Inside a teat cleaning cup, warm water and air must swirl round the teat's root, and the dirty water must leave by the middle. Design the liner that parts the two. Measure from the cup's mouth inward. The cup is clear PPSU: a step 42 mm wide and 2 deep at the mouth, then 39 mm wide to 19 deep, 37 at 23, and 34 at its floor, 174 deep. A drain bore of 13.6 mm, narrowing slowly, leads on from the floor. Water at 38 °C and air come in through the floor, 14 mm off the axis. Teats are up to 25 mm thick. Hot detergent washes follow. The joint at the mouth must hold pressure. 1,000 a year.

The sleeve makes two spaces: the teat's inside, and a ring outside for water and air, 2 to 3 mm wide beside the teat. I mould it in PPSU, which stands hot washing and can be welded to the cup by ultrasound. A flange 41.8 mm wide and 2 thick fills the cup's step and takes that weld. It has to hold about 123 N for each bar, over π(20.9² - 6.7²) = 1,231 mm².

The bore narrows from 29.4 mm at the mouth to 27 at 134 deep, then to about 10 at the drain. Walls are mostly 1.8 mm, and everything tapers one way, so the core pulls out at the mouth. A shoulder lands on the cup's floor, and a short tail enters the drain.

Six 1.5 mm jets, 14 mm in, are drilled in a jig 11 mm off the axis, which makes the water swirl. Moulding them would need six slides.

CAD program (build123d, mm):

```python
"""Swirl sleeve. Warm water and air pass between it and the cup, and swirl round the teat's root from its jets; air alone then dries the teat."""

import math
from build123d import *

def across(x):
    """Sketch in y, z; grows along x, square to the sleeve's axis."""
    return Plane.YZ.offset(x)


CLEANING_FLOOR = 174
SWIRL_FLANGE_T = 2
SWIRL_OUT = [(20.9, 0), (20.85, SWIRL_FLANGE_T), (16.5, SWIRL_FLANGE_T, 1), (15.3, 135), (8.1, 160), (7.9, CLEANING_FLOOR), (6.7, CLEANING_FLOOR), (6.6, 180)]
SWIRL_IN = [(14.7, 0), (13.5, 134), (6.2, 159.5), (5.2, CLEANING_FLOOR), (5.1, 180)]
JETS, JET_D, JET_AT = 6, 1.5, (11, 14)  # off the axis, and in from the mouth


def outline(points, closed=True):
    """A wire through points; a corner given as (u, v, radius) is rounded."""
    return rounded([Vector(p[0], p[1]) for p in points], [p[2] if len(p) > 2 else 0 for p in points], closed)


def rounded(corners, radii, closed):
    stops = []
    for k, (corner, radius) in enumerate(zip(corners, radii)):
        if not radius:
            stops.append((corner, None, corner))
            continue
        back, on = (corners[k - 1] - corner).normalized(), (corners[(k + 1) % len(corners)] - corner).normalized()
        half = math.acos(back.dot(on)) / 2
        reach, crown = radius / math.tan(half), radius / math.sin(half) - radius
        stops.append((corner + back * reach, corner + (back + on).normalized() * crown, corner + on * reach))
    edges = []
    for k, (first, crown, last) in enumerate(stops):
        if crown is not None:
            edges.append(Edge.make_three_point_arc(first, crown, last))
        following = stops[(k + 1) % len(stops)][0]
        if (closed or k + 1 < len(stops)) and (following - last).length > 1e-6:
            edges.append(Edge.make_line(last, following))
    return Wire(edges)


def bosses(plane, spots, d, height, mode=Mode.ADD):
    with BuildSketch(plane) as sketch:
        with Locations(*spots):
            Circle(d / 2)
    extrude(sketch.sketch, amount=height, mode=mode)


def holes(plane, spots, d, depth):
    bosses(plane, spots, d, depth, Mode.SUBTRACT)


def turned(profile, plane=Plane.XY, mode=Mode.ADD):
    """A profile of (radius, height) revolved about the plane's normal."""
    with BuildSketch(Plane(plane.origin, plane.x_dir, -plane.y_dir)) as sketch:
        add(Face(outline(profile)))
    revolve(sketch.sketch, Axis(plane.origin, plane.z_dir), mode=mode)


JET_PLANES = [Plane(Rot(0, 0, 360 * k / JETS) * across(SWIRL_OUT[2][0]).location) for k in range(JETS)]

with BuildPart() as piece:
    turned(SWIRL_OUT + SWIRL_IN[::-1])  # its flange is welded on the cup's step by ultrasound; the energy director is drawn melted down
    for plane in JET_PLANES:
        holes(plane, [JET_AT], JET_D, -JET_AT[0])

result = piece.part
```
